- Holds a disposable chromatography column upright in front of a rail. The user pushes the column in and pulls it out with one hand, under 30 N.
- Column: barrel 37 mm across, with a collar 42 mm across and 2 mm thick that must rest on the holder. From 7 mm above the collar's underside it has a cap 55 mm across, which gloved fingers turn.
- Rail: a level dovetail groove, 12 mm wide at the mouth and 5 mm deep. A nut in it takes an M4 thumb screw on the holder's centre line. Behind its M4 stud the screw has a neck 10 mm across and 13 long, then a wheel 26 mm across and 8 thick.
- A syringe presses down on the column with up to 35 N.
- Solvent drips and vapour, 15 to 32 °C.
- 800 per year.

The arms must spring for years in solvent vapour, so I mould the holder in acetal.

The column's axis stands 56 mm from the rail. The cap's radius is about 28 mm, which leaves as much again for fingers. Round tips reach 20 degrees past the barrel's middle and leave a gap of 34.2 mm. The 37 mm barrel therefore spreads each arm by 1.4 mm. With 2.6 mm thickness and 22 mm free length the strain is 1.5 x 2.6 x 1.4 / 22² = 1.1%, which acetal bears repeatedly.

The body is 24 mm high, to steady the barrel under the syringe; the arms only 15. Its flat top carries the collar.

Two tongues, 35 mm apart and 11.6 mm high, enter the groove and stop the holder from tilting. The slot for the thumb screw is open at the top, so the screw drops in, and the wheel stands 7 mm proud for the thumb. Pockets from below leave walls of about 2.6 mm.

The model, in FreeCAD:

```python
"""Small holder."""

import FreeCAD as App
import Part
from FreeCAD import Vector
from math import atan2, cos, degrees, radians, sin, sqrt, tan

GROOVE_D = 5
SMALL = dict(r=18.5, reach=56, arm=2.6, tip=5, past=20)
HOLDER_TOP, HOLDER_H, ARM_H, HOLDER_WALL, TONGUE_Y = 5.8, 24, 15, 2.6, 17.5
DRAFT = 0.6
Z = Vector(0, 0, 1)


def prism(points, direction):
    """An outline of 3D points, extruded along a vector."""
    return Part.Face(Part.makePolygon(points + points[:1])).extrude(direction)


def angle_between(u, v):
    """Counterclockwise angle from u to v, in degrees."""
    return degrees(atan2(u.cross(v).z, u.dot(v))) % 360


def arc(centre, start, end, angle):
    middle = centre + App.Rotation(Z, angle / 2).multVec(start - centre)
    return Part.Arc(start, middle, end).toShape()


def drafted(points, z0, z1):
    """An outline drawn from z0 to z1, narrowing on its way.

    The points run counterclockwise. (x, y) starts a line, (x, y, cx, cy) an arc
    around (cx, cy). Inside corners open into cones.
    """
    rise = Vector(0, 0, z1 - z0)
    inset = abs(z1 - z0) * tan(radians(DRAFT))

    # each side with its inward normals at both ends
    sides = []
    for p, q in zip(points, points[1:] + points[:1]):
        a, b = Vector(p[0], p[1], z0), Vector(q[0], q[1], z0)
        if len(p) == 4:
            centre = Vector(p[2], p[3], z0)
            na, nb = (centre - a).normalize(), (centre - b).normalize()
        else:
            centre = None
            na = nb = Vector(a.y - b.y, b.x - a.x, 0).normalize()
        sides.append((a, b, na, nb, centre))

    # far ends of the corners: where one side arrives and the next one starts
    arrivals, starts = [], []
    for i, (a, b, na, nb, centre) in enumerate(sides):
        before = sides[i - 1][3]
        if before.cross(na).z > 0:
            corner = a + (before + na) * (inset / (1 + before.dot(na))) + rise
            arrivals.append(corner)
            starts.append(corner)
        else:
            arrivals.append(a + before * inset + rise)
            starts.append(a + na * inset + rise)

    near, far, walls = [], [], []
    for i, (a, b, na, nb, centre) in enumerate(sides):
        before = sides[i - 1][3]
        start, end = starts[i], arrivals[(i + 1) % len(sides)]
        if before.cross(na).z < 0:  # inside corner
            angle = angle_between(na, before)
            walls.append(Part.makeLine(a, start).revolve(a, Z, angle))
            far.append(arc(a + rise, arrivals[i], start, -angle))
        if centre is None:
            walls.append(Part.Face(Part.makePolygon([a, b, end, start, a])))
            near.append(Part.makeLine(a, b))
            far.append(Part.makeLine(start, end))
        else:
            angle = angle_between(na, nb)
            walls.append(Part.makeLine(a, start).revolve(centre, Z, angle))
            near.append(arc(centre, a, b, angle))
            far.append(arc(centre + rise, start, end, angle))

    caps = [Part.Face(Part.Wire(near)), Part.Face(Part.Wire(far))]
    body = Part.Solid(Part.Shell(walls + caps))
    if body.Volume < 0:
        body.reverse()
    return body


def mirrored(shape):
    return shape.mirror(Vector(0, 0, 0), Vector(0, 1, 0))


def make_column_holder(r, reach, arm, tip, past):
    w, low = HOLDER_WALL, HOLDER_TOP - HOLDER_H
    tip_x, tip_y = reach + (r + tip) * sin(radians(past)), (r + tip) * cos(radians(past))
    half, body = tip_y + tip - 0.3, reach - 0.75 * r
    inset = HOLDER_H * tan(radians(DRAFT))

    # web between the sprung arm and its round tip
    web_top = Vector(tip_x - 8, half - 2, 0)
    web_low = Vector(tip_x - 0.84 * tip, tip_y - tip / 2, 0)
    web_arm = web_top + (web_low - web_top) * ((arm - 2) / (web_top.y - web_low.y))
    up = (web_top - web_low).normalize()
    from_tip = web_low - Vector(tip_x, tip_y, 0)
    along = from_tip.dot(up)
    web_tip = web_low + up * (sqrt(along ** 2 - from_tip.dot(from_tip) + tip ** 2) - along)

    # one side of the plan, reaching a little over the middle
    plan = [
        (0, -5),
        (body, -5),
        (body, half - arm),  # sprung arm
        (web_arm.x, web_arm.y),
        (web_tip.x, web_tip.y, tip_x, tip_y),
        (tip_x - sqrt(tip ** 2 - (half - tip_y) ** 2), half),
    ]
    ridge = sqrt(4 ** 2 - 2.8 ** 2)
    for x in (24, 15, 6):
        plan += [(x + ridge, half, x, half - 2.8), (x - ridge, half)]  # grip ridges
    plan.append((0, half))
    side = drafted(plan, HOLDER_TOP, low)
    part = side.fuse(mirrored(side)).removeSplitter()

    # seat of the column
    seat = Part.makeCone(r + inset, r, HOLDER_H, Vector(reach, 0, low), Z, 180)
    seat.rotate(Vector(reach, 0, 0), Z, 90)
    part = part.cut(seat)

    # tongue in the groove
    tongue = drafted(
        [(0.5 - GROOVE_D, TONGUE_Y - 1.5), (0.5, TONGUE_Y - 1.5), (0.5, TONGUE_Y + 1.5), (0.5 - GROOVE_D, TONGUE_Y + 1.5)],
        HOLDER_TOP, -HOLDER_TOP)
    part = part.fuse(tongue).fuse(mirrored(tongue)).removeSplitter()

    pocket = drafted(
        [(w, 9.1), (13.7, 14 + w), (body - w, 14 + w), (body - w, half - (arm + w) / 2), (w, half - (arm + w) / 2)],
        low, HOLDER_TOP - w)
    part = part.cut(pocket).cut(mirrored(pocket))

    wheel_room = drafted([(w, 6), (w, -6), (14.5, -14), (body, -14), (body, 14), (14.5, 14)], low, HOLDER_TOP)
    wheel_room = wheel_room.cut(Part.makeCone(r + w, r + w + inset, HOLDER_H, Vector(reach, 0, low)))
    part = part.cut(wheel_room)

    for s in (-1, 1):
        part = part.cut(Part.makeCone(tip - 2.4, tip - 2.6, ARM_H, Vector(tip_x, s * tip_y, HOLDER_TOP - ARM_H)))

    below_arms = [(body - 8, low), (body + 1, HOLDER_TOP - ARM_H), (120, HOLDER_TOP - ARM_H), (120, low)]
    part = part.cut(prism([Vector(x, -60, z) for x, z in below_arms], Vector(0, 120, 0)))

    wheel_slot = [(-2.4, HOLDER_TOP), (-2.2, -2.2), (2.2, -2.2), (2.4, HOLDER_TOP)]
    slot = prism([Vector(-1, y, z) for y, z in wheel_slot], Vector(w + 2, 0, 0))
    corners = [e for e in slot.Edges if abs(e.CenterOfMass.z + 2.2) < 1e-4 and abs(e.CenterOfMass.y) > 2]
    part = part.cut(slot.makeFillet(2, corners))
    return part.removeSplitter()


result = make_column_holder(**SMALL)
Part.show(result)
```
